Needed: the main frame of a guard that folds up at the end of a lift deck. Two a year.

All heights are from its hinge axis, which lies 163 mm above the tread.
- Two locking hinges of weldable aluminium stand 390 mm apart. The arm of each has a collar ending at 36 mm, then a shank 18.5 mm across and 40 mm long.
- Rungs of 25 mm tube cross at 50 and 500 mm.
- A side wing hangs from one upright by two 15 mm lugs, at 81 to 96 and 883 to 898 mm. They need straight tube.
- The top must stand at least 1,100 mm above the tread.
- A person may push any top corner with 500 N, square to the frame.
- One attendant folds it by hand.

The push on a top corner decides the tube. With the top rail at 997 mm, the lever down to the hinge collar is 961 mm, so the moment is 480 N m. In 35 x 8 tube, one upright alone would see 480,000 / 3,844 = 125 MPa. In 30 x 5 it would see 226 MPa.

6061 that is bent in the T4 temper, welded and then aged bears about 170 MPa (annealed tube would not harden), so the heavier tube holds and the lighter one fails. Its 19 mm bore also fits the hinges' 18.5 mm shanks closely.

The frame is a single U, bent at 90 mm radius, with its uprights 390 mm apart over the hinges. They stay straight up to 907 mm, which clears the upper lug at 898 mm. The top edge then stands 1,177 mm above the tread, 77 mm more than asked.

The part in CadQuery (millimetres):

```python
"""End guard."""

import cadquery as cq

CHANNEL = (35, 56, 8)
LIFT_HIGH = 1003
TREAD_T = 6
TREAD_Z = LIFT_HIGH + CHANNEL[1] / 2
TUBE_BEND = 90
GUARD_D, GUARD_WALL = 35, 8
LOCK_HINGE_NECK = 36
GUARD_TOP = TREAD_Z + TREAD_T + 1160
END_PIVOT = (1580, -1270, 1200)

width, height = 390, GUARD_TOP - END_PIVOT[2]  # hinge to hinge, and reach
diameter = GUARD_D
wall = GUARD_WALL
radius = TUBE_BEND

path = (
    cq.Workplane("XY")
    .moveTo(-width / 2, LOCK_HINGE_NECK)
    .lineTo(-width / 2, height - radius)
    .tangentArcPoint((radius, radius))
    .lineTo(width / 2 - radius, height)
    .tangentArcPoint((radius, -radius))
    .lineTo(width / 2, LOCK_HINGE_NECK)
)

tube = (
    cq.Workplane("ZX", origin=(-width / 2, LOCK_HINGE_NECK, 0))
    .circle(diameter / 2)
    .circle(diameter / 2 - wall)
    .sweep(path)
)

result = tube
```
